- Keeps a small motor's steel rear face from touching the live circuit board beneath it.
- Datum: the motor's axis. The rear face is flat out to 11.6 mm diameter.
- Eight 0.5 mm pins leave that face on a radius of 4.6 mm, at 30, 60, 90, 120, 150, 225, 270 and 315°, and run on into the board.
- A 1 mm shaft ends flush with the face at the centre and turns at up to 22,000 rpm.
- The board lies 0.6 mm from the face; some air should remain.
- A jammed motor may reach about 110 °C.
- 20,000 a year.

Polyester film insulates well, stands the motor's heat and comes with adhesive on it, so the pad stays on the motor until the board is fitted.

At 0.25 mm thick it is stiff enough to thread over eight pins, and it leaves 0.35 mm of air above the board. Its 11.6 mm outline matches that of the flat face and stops where the motor's edge is chamfered.

The pin holes are 0.6 mm, which gives 0.05 mm all round. That is close enough to leave little bare steel, and it centres the pad. Holes this small are beyond a steel-rule die, so the film is cut by laser.

The 3 mm hole in the middle keeps film and adhesive 1 mm away from the spinning shaft.

The model, in CadQuery:

```python
"""Insulating pad. Self-adhesive film between the motor's steel can and the board, threaded on the motor's pins."""

from math import cos, radians, sin
import cadquery as cq

MOTOR_PIN_R = 4.6
PHASE_ANGLES, HALL_ANGLES = (225, 270, 315), (30, 60, 90, 120, 150)
PAD_D, PAD_T, PAD_HOLE, PAD_BORE = 11.6, 0.25, 0.6, 3.0  # the film on the motor's rear face, 0.35 clear of the board


def polar(r, angle):
    return r * cos(radians(angle)), r * sin(radians(angle))


def motor_pins(angles):
    return [polar(MOTOR_PIN_R, angle) for angle in angles]


result = (
    cq.Workplane("XY")
    .circle(PAD_D / 2)
    .circle(PAD_BORE / 2)
    .pushPoints(motor_pins(PHASE_ANGLES + HALL_ANGLES))
    .circle(PAD_HOLE / 2)
    .extrude(PAD_T)
)
```
